The elbow of a hand-swung lift arm turns on a fixed upright spindle. This part holds the outer rings of its bearings and sits in the moving arm. Heights are from the part's underside.

- Two tapered roller bearings, 65 x 100 x 23 mm, stand with their undersides at 12 and 87 mm. They are mounted back to back and set by a locknut, 85 mm across, at 110 to 122 mm.
- A 100 mm lip seal, 10 mm wide, sits below them from 1 mm up.
- The arm has a welded sleeve, 118 mm high and 140 mm outside. Its bore is turned to 114.4 mm, but welding draws in the ends by up to 0.3 mm.
- A cover lies on top at 124 mm. Its four M6 screws reach down into the sleeve on a 127 mm circle, at 60, 120, 240 and 300 degrees.
- Bending: 3.3 kN m in work, 5.4 kN m in an emergency stop. 80 a year.

Welding distorts the sleeve, so the bearing seats must not be in it. I make a finished cartridge that goes in afterwards. At 114 mm outside it still slides through the drawn-in ends, and retaining compound fills the gap that is left.

It is turned from thick S355 tube. Both seats are 99.98 mm, for a press fit. Between them a 91 mm waist leaves two shoulders, 4.5 mm high, which take the outer rings' backs when the locknut draws the inner rings together. The second seat is bored in soft jaws on the outside that was turned with the first, which keeps the two in line.

The lower bore runs on to the underside and takes the seal at the same diameter. The upper one runs on to the top and clears the locknut. The seal's rubber is a few tenths of a millimetre wider than the bore, and a sharp mouth would shave it as it is pressed in. So the lower mouth has a lead-in chamfer, 1 mm long at 20 degrees to the axis, which opens it to 100.7 mm and ends where the seal begins. The upper mouth is sharp, since the bearing's ring has a rounded edge of its own.

A 6 mm collar of 140 mm rests on the sleeve. It sets the height, and the cover's screws pass through it in 6.6 mm holes and clamp it.

The model, in build123d:

```python
"""Elbow housing."""

import math
from collections import namedtuple
from functools import cache
from build123d import *

ELBOW_BEARING = (65, 100, 23)
HOUSING_D = 114
HOUSING_H = 124
HOUSING_WAIST = 91
ELBOW_SLEEVE_D = 140
CONE_LOW, CONE_HIGH = 12, 87  # the two bearings, from the housing's underside
JIB_H = 100
WING_T = 6
ELBOW_SLEEVE_H = JIB_H + 2 * WING_T + 6  # the arm's tube, a welded plate above and below it, and 6 more as a land for the upper weld
CROWN_SCREW_R = (HOUSING_D + ELBOW_SLEEVE_D) / 4
CROWN_SCREW_ANGLES = (60, 120, 240, 300)
DOWN = (0, 0, -1)
STANDING = (Align.CENTER, Align.CENTER, Align.MIN)
CUT = Mode.SUBTRACT
CLEAR = {3: 3.4, 4: 4.5, 5: 5.5, 6: 6.6, 8: 9, 10: 11, 12: 13.5, 16: 17.5, 20: 22}
Bore = namedtuple("Bore", "at along d depth blind pitch sink ream", defaults=(False, 0, 0, False))


def core_size(hole):
    """The drill for a hole, and how deep its full diameter goes."""
    return (round(hole.d - hole.pitch + 0.001, 1), hole.depth + 3 * hole.pitch * hole.blind) if hole.pitch else (hole.d, hole.depth)


def polar(r, angle, *z):
    return (r * math.cos(math.radians(angle)), r * math.sin(math.radians(angle)), *z)


def rod(at, along, d, length, mode=Mode.ADD):
    with Locations(Plane(at, z_dir=along)):
        Cylinder(d / 2, length, align=STANDING, mode=mode)


def outline(points, r=0):
    """A polygon as a sketch of its own, with its corners rounded."""
    area = sum(a[0] * b[1] - b[0] * a[1] for a, b in zip(points, [*points[1:], points[0]]))
    with BuildSketch() as shape:
        Polygon(*(points if area > 0 else points[::-1]), align=None)
        if r:
            fillet(shape.vertices(), r)
    return shape.sketch


def drill(holes):
    for hole in holes:
        plane, (d, depth) = Plane(hole.at, z_dir=hole.along), core_size(hole)
        rod(hole.at, hole.along, hole.d, hole.depth, CUT)
        if hole.blind:
            rod(hole.at, hole.along, d, depth, CUT)
        if hole.blind and not hole.ream:
            with Locations(plane.offset(depth)):
                Cone(d / 2, 0, 0.3 * d, align=STANDING, mode=CUT)
        if hole.sink:
            with Locations(plane):
                Cone(hole.sink / 2, 0, hole.sink / 2, align=STANDING, mode=CUT)


def stepped(z, *steps, edge=0.5, bore=False):
    """The (diameter, z) corners of a row of (diameter, length) steps from z up. Open edges are chamfered; a step with a third item is a relief groove."""
    points, s = [], -1 if bore else 1
    for k, (d, length, *relief) in enumerate(steps):
        opens = [not relief and (n is None or len(n) == 2 and s * (d - n[0]) > 2 * edge) for n in (steps[k - 1] if k else None, steps[k + 1] if k + 1 < len(steps) else None)]
        points += [(d - 2 * s * edge, z), (d, z + edge)] if opens[0] and edge else [(d, z)]
        z += length
        points += [(d, z - edge), (d - 2 * s * edge, z)] if opens[1] and edge else [(d, z)]
    return [p for k, p in enumerate(points) if not k or p != points[k - 1]]


def turn(outer, inner=None, mode=Mode.ADD, plane=Plane.XZ):
    """Revolves what lies between two lines of (diameter, z) corners."""
    inner = inner or [(0, outer[0][1]), (0, outer[-1][1])]
    points = [(d / 2, z) for d, z in [*outer, *inner[::-1]]]
    with BuildSketch(plane) as half:
        add(outline([p for k, p in enumerate(points) if p != points[k - 1]]))
    revolve(half.sketch, Axis(plane.origin, plane.y_dir), mode=mode)


HOUSING_OUTER = stepped(0, (HOUSING_D, ELBOW_SLEEVE_H), (ELBOW_SLEEVE_D, HOUSING_H - ELBOW_SLEEVE_H))
CUP_SEAT = ELBOW_BEARING[1] - 0.02  # N7
LEAD_IN, LEAD_IN_ANGLE = 1, 20  # the lower mouth's chamfer, so that its edge does not shave the seal: length, and angle to the axis
HOUSING_INNER = [(CUP_SEAT + 2 * LEAD_IN * math.tan(math.radians(LEAD_IN_ANGLE)), 0),
                 *stepped(LEAD_IN, (CUP_SEAT, CONE_LOW + ELBOW_BEARING[2] - LEAD_IN), (HOUSING_WAIST, CONE_HIGH - CONE_LOW - ELBOW_BEARING[2]), (CUP_SEAT, HOUSING_H - CONE_HIGH), bore=True, edge=0)]
CROWN_POINTS = [polar(CROWN_SCREW_R, a) for a in CROWN_SCREW_ANGLES]
HOUSING_HOLES = [Bore((*p, HOUSING_H), DOWN, CLEAR[6], HOUSING_H - ELBOW_SLEEVE_H) for p in CROWN_POINTS]


@cache
def make_elbow_housing():
    """A finished cartridge: it is bedded in retaining compound in the arm's sleeve after all welding, and held by the cover's screws."""
    with BuildPart() as housing:
        turn(HOUSING_OUTER, HOUSING_INNER)
        drill(HOUSING_HOLES)
    return housing.part


result = make_elbow_housing()
```
